Two 2 mm wire ropes end at the head of a polished stainless mast, and each has a threaded M5 stud that must be held and adjusted there. The mast's top bar is 50 mm high; measured from its front face, the studs hang upright 28 and 40 mm out, both 33 mm left of the mast's middle, seen from behind the mast, and their seat lies 23 mm below the underside of the bar. Each rope can pull down with 220 N. It works among wet wall dust, and one is needed for each of 300 machines a year.

Two pulls of 220 N hang in front of the bar and below it, so the bracket is an angle: a shelf for the studs and a leg up to the bar.

It is laser cut from 5 mm 304 and bent once, so it can be welded to the stainless mast and polished with it. The shelf reaches 46 mm and the leg is 50 mm high, of which 22 mm lies on the bar for welding. The width is 32 mm.

Below the weld the leg bears about 14 N m, or 104 MPa. In 3 mm sheet this would be about 290 MPa, above yield.

The two stud holes are drilled to 5.5 mm. Their 12 mm pitch leaves about 3 mm between the corners of M5 nuts. They lie 7 mm off the bracket's centre line.

The model, in CadQuery:

```python
"""Tensioner bracket.

x = 0 is the front face of the mast's top bar, and the shelf runs out from it toward -X.
y = 0 lies 40 mm left of the mast's middle, seen from behind the mast, and +Y points to the middle.
z = 0 is the underside of the shelf, 28 mm below the bar.
"""

import cadquery as cq

ANCHOR_X = -40  # bracket of the two rope tensioners
ANCHOR = (32, 46, 50)  # width, reach, height
ANCHOR_T = 5
TENSIONER_X = -33
TENSIONER_EDGE = 6  # the outer one, from the end of the bracket
TENSIONER_PITCH = 12
M5_HOLE = 5.5
TENSIONER_OUT = [ANCHOR[1] - TENSIONER_EDGE - k * TENSIONER_PITCH for k in (1, 0)]  # the inner and the outer stud, from the bar's front face


width, reach, high = ANCHOR
bracket = (
    cq.Workplane("XZ")
    .moveTo(-reach, 0)
    .lineTo(-2 * ANCHOR_T, 0)
    .tangentArcPoint((0, 2 * ANCHOR_T), relative=False)
    .lineTo(0, high)
    .lineTo(-ANCHOR_T, high)
    .lineTo(-ANCHOR_T, 2 * ANCHOR_T)
    .tangentArcPoint((-2 * ANCHOR_T, ANCHOR_T), relative=False)
    .lineTo(-reach, ANCHOR_T)
    .close()
    .extrude(width / 2, both=True)
)
holes = (
    cq.Workplane("XY")
    .pushPoints([(-out, TENSIONER_X - ANCHOR_X) for out in TENSIONER_OUT])
    .circle(M5_HOLE / 2)
    .extrude(ANCHOR_T)
)

result = bracket.cut(holes)
```
